The actuator box on top of a robot is open at the rear and needs a removable cover, 60 a year. Its two side walls are 266 mm apart over their outsides, and each turns inward in a flange 25 mm wide that the cover lies on. The outer corner of each flange has a 4 mm radius. The flanges have M4 nuts fixed in them, 120 mm either side of the middle, at 34 and 310 mm above the box's lower edge. A hood begins 336 mm above that edge, and the flanges end 4.5 mm below it. The box's floor lies 14 to 26 mm above the lower edge, and its rear edge stops 4 mm short of the face that the cover lies on. The cover keeps out talc and carbon black, and somebody may lean a hand on it with 50 N. Fitters take it off to reach the wiring and the screw drive.

The flanges already support both long edges, so the cover can stay flat: one laser-cut blank of 2 mm steel with no bends, powder coated black.

Flat sheet is stiff enough. Between the flanges it spans 216 mm, and 50 N in the middle, shared by a strip about 200 mm wide, bends it by roughly 0.4 mm.

It is 262 mm wide, so each edge stops 2 mm inside the box's outline, over the rounded corner of the flange, and doesn't stand out to catch a sleeve. The height of 335.5 mm leaves 0.5 mm under the hood, and the steel comes off without touching it. Four 4.5 mm holes match the M4 nuts, with enough play for the bent side walls. The corners are rounded to 2 mm.

The bare sheet doesn't keep the powder out: a 0.5 mm slit stays open under the hood, and a 4 mm gap along the floor's rear edge. So two strips of 6 mm square self-adhesive foam are stuck on its inside after coating: one across its whole width, standing 2 mm above the upper edge to press on the hood, and one 216 mm long between the flanges, with its middle 20 mm above the lower edge, which the floor squeezes to 4 mm.

The flanges are 2 mm thick, so behind each one a 2 mm slit stays open along the last 23 mm of the floor's edge. The cover can't reach it. The side wall's designer is asked for a piece of foam there, 3 mm thick and 12 mm wide, on the inner face of each flange at the floor's height.

CAD program (FreeCAD, mm):

```python
"""End wall. Flat; y runs up from its lower edge."""

import FreeCAD as App
import Part
from FreeCAD import Vector

CLEAR = {3: 3.4, 4: 4.5, 5: 5.5, 6: 6.6, 8: 9, 10: 11}  # ISO 273 medium
BOX_W = 266
BOX_BOTTOM = 472
BOX_TOP = 808
BOX_WALL = 2
END_SCREW_X = 120
END_SCREW_ZS = (506, 782)

width = BOX_W - 2 * BOX_WALL
height = BOX_TOP - BOX_BOTTOM - 0.5

wall = Part.makeBox(width, height, BOX_WALL, Vector(-width / 2, 0, 0))
corners = [e for e in wall.Edges if abs(e.Vertexes[0].Z - e.Vertexes[1].Z) > 1]
wall = wall.makeFillet(2, corners)

holes = [
    Part.makeCylinder(CLEAR[4] / 2, BOX_WALL + 2, Vector(side * END_SCREW_X, z - BOX_BOTTOM, -1))
    for side in (1, -1)
    for z in END_SCREW_ZS
]
wall = wall.cut(holes)
# Stuck on the inside (z = 0) after coating, 6 mm square foam: 262 long with its top at y = 337.5, and 216 long with its middle at y = 20

result = wall
Part.show(result)
```
